A glass door closes the chamber of a CO2 incubator, and the joint must hold about 0.1 kPa of humid gas at 37 °C and survive dry heat at 145 °C. The chamber's mouth is 514 x 610 mm inside with 35 mm corners; its 1.5 mm steel edge stands 6 mm in front of the frame's face, the frame's opening lies 3 mm outside the mouth's inner outline, which leaves a 1.5 mm gap to be covered, and the shut pane, 548 x 640 mm and centred on the mouth, has its inner face 10 mm in front of the frame. The seal comes off without tools for the autoclave and must stay within 12.8 mm of the mouth's outline at the corners, where the pane's clamps pass; 1,000 are needed a year.

The seal has to hold itself on a bare sheet edge, cover the gap beside it and meet a pane 4 mm in front of it.

A channel grips the edge. Its slot is 1 mm wide for 1.5 mm sheet, so each side is squeezed by 0.25 mm, and it pulls off by hand. The outer leg reaches 4 mm from the mouth's outline, which covers the gap and laps the frame by 1 mm.

A lip about 1.6 mm thick does the sealing. Free, it stands 12.3 mm in front of the frame, and the glass bends it back by 2.3 mm. A bending lip follows small errors in the pane's position with less force than a solid bead. Pressed back, it reaches about 11 mm outside the mouth, on the glass all round and clear of the clamps.

Silicone bears the heat cycle and the autoclave. The gasket is compression moulded as one frame, so there is no splice to leak or hold dirt.

The model, in build123d:

```python
"""Inner gasket."""

from build123d import *

ROOM_W = 514
ROOM_H = 610
ROOM_R = 35
GASKET = [(-2, -2), (0.25, -2), (0.25, 6), (1.25, 6), (1.25, 0), (4, 0), (4, 7), (10.4, 11), (9.5, 12.3), (2.6, 8), (-2, 8)]
section = GASKET

with BuildPart() as ring:
    with BuildSketch(mode=Mode.PRIVATE) as mouth:
        RectangleRounded(ROOM_W, ROOM_H, ROOM_R)
    with BuildSketch(Plane.XZ.shift_origin((ROOM_W / 2, 0, 0))):
        Polygon(*section, align=None)
    sweep(path=mouth.wire())

result = ring.part
```
